- Needed: the top of a walking robot's trunk, which carries the head and ties four walls together.
- Datum: centre of the head horn's seat; x sideways, y forward, z up, in mm.
- The head servo (60 g, 1.5 N m stall) stands on a 20 mm horn with four screws on a 14 mm circle and a central M3 screw whose head is 5.6 wide.
- Front and rear walls have their inner faces at y = ±20.25. Pillar studs come through them: front M2 at x = ±37, z = −7; rear M2 at ±37 and M3 at ±29, z = −8.
- The studs go in before the side walls. Once these close the trunk, nothing can be held from inside, so a pillar that is changed later must still find its thread.
- The side walls' top flanges have their upper faces at z = +6, with M2 bolts at (±54, ±13). Their outer faces are at x = ±59.5.
- Two servo leads with 8 × 3 plugs rise at (±26.5, 0).
- Indoor use with frequent falls; 1,000 a year.

Six studs must find a thread that nobody can reach from behind once the trunk is closed. I fold a channel from 1 mm aluminium 5052-H32 and press self-clinching nuts into its two flanges. The flanges' outer faces are 40.5 mm apart, so they fill the space between the walls.

Each flange is 13 mm deep. It is 84 mm wide although its bend is only 80, which puts 5 mm of sheet between the centre of the outermost nut and the edge. The 4.2 mm nut holes are masked during powder coating, because the nuts must grip bare metal.

At each end the deck steps up 7 mm to an ear, whose underside rests on the side wall's flange at z = +6. The ears reach x = ±59.5, flush with the side walls.

The horn's four screws share the stall torque at 1,500 / (4 × 7) = 54 N each. An 8 mm centre hole admits the M3 screw's head. Two 11 × 20 mm windows let the servo plugs through.

The model, in CadQuery:

```python
"""Neck plate. The origin lies 91 mm below the centre of the head horn's seat; x sideways, y forward, z up."""

import cadquery as cq

SHEET = 1
BEND_R = 1
FOLD = BEND_R + SHEET  # from the outside of a square bend to where the flat begins
RELIEF = 1  # notches where bends end
CORNER_R = 1
M2_CLEAR = 2.2
SERVO_H = 40.5
FACE = SERVO_H / 2
GROMMET_Z = 8.5 - FACE
HORN_R = 7
HORN_HOLES = [(HORN_R, 0), (0, HORN_R), (-HORN_R, 0), (0, -HORN_R)]
EYE_D = 8
SHOULDER_FACE = 58.5
TRUNK_HALF = SHOULDER_FACE + SHEET
TRUNK_TOP = 91
EAR_IN, EAR_TOP = 43, 98
EAR_SLOT = (49.5, 18, 2.5)
EAR_BOLTS = (54, 13)
CLINCH_HOLE = 4.2
NECK_HALF, NECK_DROP = 40, 13
NECK_FLANGE = 42  # wider than its bend, for the clinch nuts' edge distance
LEAD_X = SHOULDER_FACE - FACE + GROMMET_Z
BACK_SCREWS = [(x, z) for x in (-37, 37) for z in (61.5, 83)]
CHEST_SCREWS = [(-37, 84), (37, 84), (0, 21)]
BOARD_Z = 61
BOARD_HOLES = [(x, y) for x in (-29, 29) for y in (-22, 22)]

PILLAR_SPOTS = [(x, BOARD_Z + y) for x, y in BOARD_HOLES]


def make_neck_plate():
    """A channel between the trunk plates; the studs of the upper pillars go into clinch nuts in its flanges. Its ends step up to two ears that carry the shoulder plates."""
    y, z, wide, root = FACE - FOLD, TRUNK_TOP - FOLD, FACE - 0.25, EAR_IN - BEND_R
    low = TRUNK_TOP - NECK_DROP

    # right half of the stepped strip
    part = (
        cq.Workplane("XZ")
        .moveTo(0, TRUNK_TOP - SHEET)
        .lineTo(root, TRUNK_TOP - SHEET)
        .tangentArcPoint((EAR_IN + SHEET, TRUNK_TOP + BEND_R), relative=False)
        .lineTo(EAR_IN + SHEET, EAR_TOP - FOLD)
        .tangentArcPoint((EAR_IN + FOLD, EAR_TOP - SHEET), relative=False)
        .lineTo(TRUNK_HALF, EAR_TOP - SHEET)
        .lineTo(TRUNK_HALF, EAR_TOP)
        .lineTo(EAR_IN + FOLD, EAR_TOP)
        .tangentArcPoint((EAR_IN, EAR_TOP - FOLD), relative=False)
        .lineTo(EAR_IN, TRUNK_TOP + BEND_R)
        .tangentArcPoint((root, TRUNK_TOP), relative=False)
        .lineTo(0, TRUNK_TOP)
        .close()
        .extrude(wide, both=True)
        .edges("|Z and >X")
        .fillet(CORNER_R)
    )
    part = (
        part.copyWorkplane(cq.Workplane("XY", origin=(0, 0, EAR_TOP)))
        .pushPoints([(EAR_BOLTS[0], s * EAR_BOLTS[1]) for s in (-1, 1)])
        .hole(M2_CLEAR, SHEET)
        .pushPoints([(EAR_SLOT[0], 0)])
        .slot2D(*EAR_SLOT[1:], angle=90)
        .cutBlind(-SHEET)
    )
    part = part.union(part.mirror("YZ"))

    # seat of the head horn, with room for the flanges' bends
    part = (
        part.copyWorkplane(cq.Workplane("XY", origin=(0, 0, TRUNK_TOP)))
        .pushPoints([(0, -y - FOLD), (0, y + FOLD)])
        .rect(2 * (NECK_HALF + RELIEF), 2 * FOLD)
        .cutBlind(-SHEET)
        .rarray(2 * NECK_HALF + RELIEF, 2 * y, 2, 2)
        .circle(RELIEF / 2)
        .cutBlind(-SHEET)
        .pushPoints([(0, 0)])
        .hole(EYE_D, SHEET)
        .pushPoints(HORN_HOLES)
        .hole(M2_CLEAR, SHEET)
    )
    leads = (
        cq.Workplane("XY", origin=(0, 0, TRUNK_TOP - SHEET / 2))
        .pushPoints([(-LEAD_X, 0), (LEAD_X, 0)])
        .box(11, 20, SHEET)
        .edges("|Z")
        .fillet(CORNER_R)
    )
    part = part.cut(leads)

    # flanges
    fold = (
        cq.Workplane("YZ")
        .moveTo(FACE - SHEET, z - RELIEF)
        .lineTo(FACE - SHEET, z)
        .tangentArcPoint((y, TRUNK_TOP - SHEET), relative=False)
        .lineTo(y - SHEET, TRUNK_TOP - SHEET)
        .lineTo(y - SHEET, TRUNK_TOP)
        .lineTo(y, TRUNK_TOP)
        .tangentArcPoint((FACE, z), relative=False)
        .lineTo(FACE, z - RELIEF)
        .close()
        .extrude(NECK_HALF, both=True)
    )
    flange = (
        cq.Workplane("XY", origin=(0, FACE - SHEET, low))
        .box(2 * NECK_FLANGE, SHEET, z - RELIEF - low, centered=(True, False, False))
        .edges("|Y")
        .fillet(CORNER_R)
        .union(fold)
    )
    part = part.union(flange).union(flange.mirror("XZ"))

    for s, studs in ((1, CHEST_SCREWS), (-1, BACK_SCREWS + PILLAR_SPOTS)):
        clinch_holes = (
            cq.Workplane("XZ", origin=(0, s * FACE, 0))
            .pushPoints([p for p in studs if p[1] > low])
            .circle(CLINCH_HOLE / 2)
            .extrude(s * SHEET)
        )
        part = part.cut(clinch_holes)
    return part


result = make_neck_plate()
```
